Between a push rod and the loose piston of a throw-away adhesive cartridge sits a small end piece. It pushes the piston, and after each bead draws it back about 0.6 mm to stop the needle dripping.

- Piston: open cup, bore 21.2 mm, 5.5 mm deep, with a flat floor and a 0.8 mm bevel at its mouth.
- Rod: 8 mm, with an M5 stud 7 mm long.
- The barrel's mouth narrows to 24.2 mm. There the piston must stay behind when the rod withdraws at a cartridge change.
- Push up to 670 N.
- Entering the cup by machine, it must not trap air.
- It has to be tightened on the rod inside a finished head.
- Hardener may creep past the piston; solvent wiping is normal.
- 200 a year.

The grip must pull a piston back, yet let go at the barrel's mouth. An O-ring does both. The disc is 21 mm across and has a groove 2.65 mm wide with an 18 mm root for a 2 mm ring. In the 21.2 mm cup the ring has 1.6 mm of room, so it is squeezed by a fifth.

The groove's middle lies 3 mm above the lower face, well inside the 5.5 mm cup. A 0.5 mm chamfer on the lower edge guides the disc in.

Pushing is easy work: 670 N on 346 mm² is about 2 MPa. Stainless 303 is chosen because it resists hardener and solvent and turns well; the disc is made from bar and parted off at 13 mm.

An M5 thread runs right through for the rod. Two 2 mm holes, 12 mm apart, let the cup's air out and take a pin spanner.

The model, in build123d:

```python
"""Hardener disc."""

from build123d import *

UP = (0, 0, 1)
CUT = Mode.SUBTRACT


def both(width, middle=0):
    return middle - width / 2, middle + width / 2


PITCH = {3: 0.5, 4: 0.7, 5: 0.8, 6: 1, 8: 1.25}  # ISO metric coarse
DRILL_POINT = 0.3
LEAD_IN = 0.5
DISC_T = 13
DISC_D = (21, 31)
GRIP_D = (18, 28)
GRIP_W = 2.65
GRIP_UP = 3
VENT_D = 2
VENT_R = 6


def disc(d, z, at=((0, 0),), mode=Mode.ADD):
    with Locations(*[(x, y, sum(z) / 2) for x, y in at]):
        Cylinder(d / 2, abs(z[1] - z[0]), mode=mode)


def taper(d, z, mode=Mode.ADD):
    with Locations((0, 0, sum(z) / 2)):
        Cone(d[0] / 2, d[1] / 2, z[1] - z[0], mode=mode)


def seats(points, way, place=Pos()):
    return [place * Plane(Vector(point), z_dir=way).location for point in points]


def bore(points, way, d, depth, lead=0, point=False):
    with Locations(*seats(points, way)):
        disc(d, (-depth, 0), mode=CUT)
        if lead:
            taper((d, d + 2 * lead), (-lead, 0), CUT)
        if point:
            taper((0, d), (-depth - DRILL_POINT * d, -depth), CUT)


def tapped(points, way, m, depth, blind=True):
    bore(points, way, m, depth)
    if blind:
        bore(points, way, round(m - PITCH[m] + 0.01, 1), depth + 2 * PITCH[m], point=True)


k = 0

groove = both(GRIP_W, GRIP_UP - DISC_T)
with BuildPart() as plunger:
    disc(DISC_D[k], (-DISC_T, 0))
    chamfer(plunger.edges().sort_by(Axis.Z)[0], LEAD_IN)
    disc(DISC_D[k], groove, mode=CUT)
    disc(GRIP_D[k], groove)
    tapped([(0, 0, 0)], UP, 5, DISC_T, blind=False)
    bore([(x, 0) for x in both(2 * VENT_R)], UP, VENT_D, DISC_T)  # they vent the cup and take a pin spanner

result = plunger.part
```
